A 55 g stabilised camera hangs from this plate on four rubber balls, which button into 5 mm holes in 1.6 mm plate, 17.5 mm to each side of its centre and 15 mm before and behind. The plate itself hangs 3 mm below a tray on M2.5 bolts, two of them 16 mm before and behind the centre and two 15 mm to the sides. A plug 2.6 mm wide and 7.6 mm long, centred 7.6 mm to one side and 0.8 mm behind the centre, must be reached from above through the plate; landings reach 3 g, and 200 plates are made a year.

In a 3 g landing the camera pulls with only 1.6 N, so the balls' groove sets the thickness: 1.6 mm. Bare FR4 laminate comes in that size, and a board maker drills and routes it without tooling.

The outline is 47 × 42 mm, 6 mm beyond the centres of the ball holes, which leaves 3.5 mm of laminate round each. The corners are rounded to the same 6 mm, concentric with the holes.

The plug could have had a small opening of its own, off to one side. A central slot of 23 × 14 mm with round ends gives fingers or tweezers room beside it and lets the leads bend. The slot's length is limited by the side bolts: 2.15 mm of laminate remains between its ends and their 2.7 mm holes.

The part in build123d (millimetres):

```python
"""Gimbal plate."""

from build123d import *

LAMINATE_T = 1.6  # fits the balls' groove
M25_CLEAR = 2.7
BLACK_X = 17.5
BLACK_Y = 15
BLACK_NECK = 5
GIMBAL_BOLTS = [(0, -16), (0, 16), (-15, 0), (15, 0)]
MOUNT_WINDOW = (23, 14)
BLACK_DAMPERS = [(x, y) for y in (-BLACK_Y, BLACK_Y) for x in (-BLACK_X, BLACK_X)]

with BuildPart() as plate:
    with BuildSketch():
        RectangleRounded(2 * BLACK_X + 12, 2 * BLACK_Y + 12, 6)
        SlotOverall(*MOUNT_WINDOW, mode=Mode.SUBTRACT)
    extrude(amount=LAMINATE_T)
    with Locations(*BLACK_DAMPERS):
        Hole(BLACK_NECK / 2)
    with Locations(*GIMBAL_BOLTS):
        Hole(M25_CLEAR / 2)

result = plate.part
```
